On the outside of a thin-walled camping pot, radius 60 mm, one bracket has to carry two folding handles of 2.8 mm wire. From the pot's axis and the bracket's mid-height, three 4 mm rivets with 8 mm heads sit at 0 and ±33 degrees, and the upright hinge axes at radius 61.55 mm and ±24 degrees; each handle has two stubs on its axis, which point at each other with ends at ±3.5 mm and turn into legs at ±13.4 mm, with an inside bend radius of 1.4 mm. A leg leaves its hinge 93 degrees from the outward radius, away from the middle, when folded, and 69 degrees toward the middle when open; it should rest at both ends of that swing, helped by legs that pinch together with 8 to 10 N, while each hinge carries 8.5 N and 0.48 Nm, close to a flame and often wet, in 100,000 brackets a year.

The stubs need a bearing that is cheap and easy to load. The bracket is stainless 304 strip, 0.6 mm thick, formed in a progressive die. Two raised channels, open at the back, lie against the pot, so its wall closes each bearing. There is 3.1 mm of room for the 2.8 mm wire. The channels' sides splay by 40 degrees, so a punch can form them and withdraw.

Each channel is 23 mm long, which turns 0.48 Nm into about 21 N at each end.

The pinching legs make the ends useful as cams. A notch about 0.65 mm deep lies 1.5 mm toward the middle, where the open leg crosses. A crest beside it separates this seat from the folded one. The ramps rise at 15 and 18 degrees, so dry wire can climb them, and the notch and the crest are rounded to 1 mm. The shoulder, where the steeper ramp ends, stays a plain corner; the leg doesn't reach it between its two seats.

Between the channels the plate narrows to a 17 mm waist. Outside them it tapers into round ears for the outer rivets.

The model, in CadQuery:

```python
"""Pot bracket."""

from math import atan2, cos, radians, sin, tan
import cadquery as cq

BODY_R = 60  # a 110 mm gas canister, stowed in the pot, passes the rivets' tails
WALL = 0.8
STRIP = 0.6
CHANNEL_D, CHANNEL_DRAFT, FOOT_R = 3.1, 40, 0.9
WAIST, SHOULDER, EAR_NOSE = 17, 3.6, 8  # of the pot's bracket; the shoulder is measured from the hinge
CREST, NOTCH_AT, NOTCH_DEPTH = 1.2, 1.5, 0.7  # pot, from the hinge: the notch lies where the open leg crosses the end
CAM_R = 1
RIVET_D = 4
WIDTH, HINGE, EAR, RIVET_ANGLES = 23, 24, 39, (-33, 0, 33)
BORE_R = BODY_R - WALL
PLATE_R = BODY_R + STRIP
HINGE_R = BODY_R + CHANNEL_D / 2
CROWN_R = PLATE_R + CHANNEL_D


def bracket_body(depth):
    """The wall and both channels, out to a depth in the strip: 0 is its back, STRIP its face."""
    wall_r = BODY_R + depth
    crown = CHANNEL_D / 2 + depth
    apex = HINGE_R + crown / sin(radians(CHANNEL_DRAFT))
    foot = (apex - BORE_R) * tan(radians(CHANNEL_DRAFT))
    channel = (
        cq.Workplane("XY")
        .polyline([(BORE_R, -foot), (apex, 0), (BORE_R, foot)])
        .close()
        .extrude(WIDTH, both=True)
    )
    body = (
        cq.Workplane("XY")
        .moveTo(0, -wall_r)
        .threePointArc((wall_r, 0), (0, wall_r))
        .close()
        .extrude(WIDTH, both=True)
    )
    for angle in (-HINGE, HINGE):
        body = body.union(channel.rotate((0, 0, 0), (0, 0, 1), angle))
    return (
        body
        .edges("|Z")
        .filter(lambda e: e.Center().x > 1 and e.Center().Length < wall_r + 0.1)
        .fillet(FOOT_R + STRIP - depth)
        .edges("|Z")
        .filter(lambda e: e.Center().Length > apex - 0.1)
        .fillet(crown)
    )


def bracket_ends():
    """A bracket's middle and its ear's tip, from the hinge, as seen square to the channel."""
    return -PLATE_R * sin(radians(HINGE)), PLATE_R * sin(radians(EAR - HINGE))


def ear_curve(tip, edge, s):
    """The ear's curve cut short, s from 1 at the crest to 0 at the tip: its start and its nose."""
    x = tip - (tip - CREST) * s**2
    y = edge * s**2 + 2 * EAR_NOSE * s * (1 - s)
    return x, y, EAR_NOSE * s


def pot_outline():
    """One half of the bracket, seen square to its channel: waist, notch and tapering ear."""
    (middle, tip), edge = bracket_ends(), WIDTH / 2

    # the waist's arc is square to the middle and runs on past it
    run = -SHOULDER - middle
    half_turn = atan2(edge - WAIST / 2, run)
    waist_r = run / sin(2 * half_turn)
    start_x = middle - waist_r * sin(half_turn)
    start_y = WAIST / 2 + waist_r * (1 - cos(half_turn))

    # the crest's round touches the notch's flank and the ear's curve
    rise = atan2(NOTCH_DEPTH, CREST + NOTCH_AT)
    low, high = 0.0, 1.0
    for _ in range(50):
        s = (low + high) / 2
        ear_x, ear_y, nose = ear_curve(tip, edge, s)
        fall = atan2(ear_y - nose, tip - ear_x)
        cam_x, cam_y = ear_x - CAM_R * sin(fall), ear_y - CAM_R * cos(fall)
        if (cam_x - CREST) * sin(rise) + (edge - cam_y) * cos(rise) > CAM_R:
            low = s
        else:
            high = s
    flank_x, flank_y = cam_x - CAM_R * sin(rise), cam_y + CAM_R * cos(rise)

    wire = (
        cq.Workplane("XY")
        .moveTo(start_x, start_y)
        .threePointArc((middle, WAIST / 2), (-SHOULDER, edge))
        .lineTo(-NOTCH_AT, edge - NOTCH_DEPTH)
        .lineTo(flank_x, flank_y)
        .tangentArcPoint((ear_x, ear_y), relative=False)
        .bezier([(tip, nose), (tip, 0)], includeCurrent=True)
        .bezier([(tip, -nose), (ear_x, -ear_y)], includeCurrent=True)
        .tangentArcPoint((flank_x, -flank_y), relative=False)
        .lineTo(-NOTCH_AT, NOTCH_DEPTH - edge)
        .lineTo(-SHOULDER, -edge)
        .threePointArc((middle, -WAIST / 2), (start_x, -start_y))
        .close()
        .val()
    )
    notch = cq.selectors.BoxSelector(
        (-NOTCH_AT - 0.1, -edge, -1), (-NOTCH_AT + 0.1, edge, 1)
    )
    return cq.Sketch().face(wire).clean().vertices(notch).fillet(CAM_R)


half_space = cq.Workplane("XY").box(
    4 * CROWN_R, 2 * CROWN_R, 4 * WIDTH, centered=(True, False, True)
)
outline = (
    cq.Workplane("YZ", origin=(BODY_R / 2, 0, 0))
    .placeSketch(pot_outline())
    .extrude(CROWN_R)
    .rotate((0, 0, 0), (0, 0, 1), HINGE)
    .intersect(half_space)
    .mirror("XZ", union=True)
)

strip = bracket_body(STRIP).cut(bracket_body(0)).intersect(outline)

# from the inside of the wall, out through it
rivet = cq.Workplane("YZ", origin=(BORE_R, 0, 0)).circle(RIVET_D / 2).extrude(2 * WALL)
for angle in RIVET_ANGLES:
    strip = strip.cut(rivet.rotate((0, 0, 0), (0, 0, 1), angle))

result = strip
```
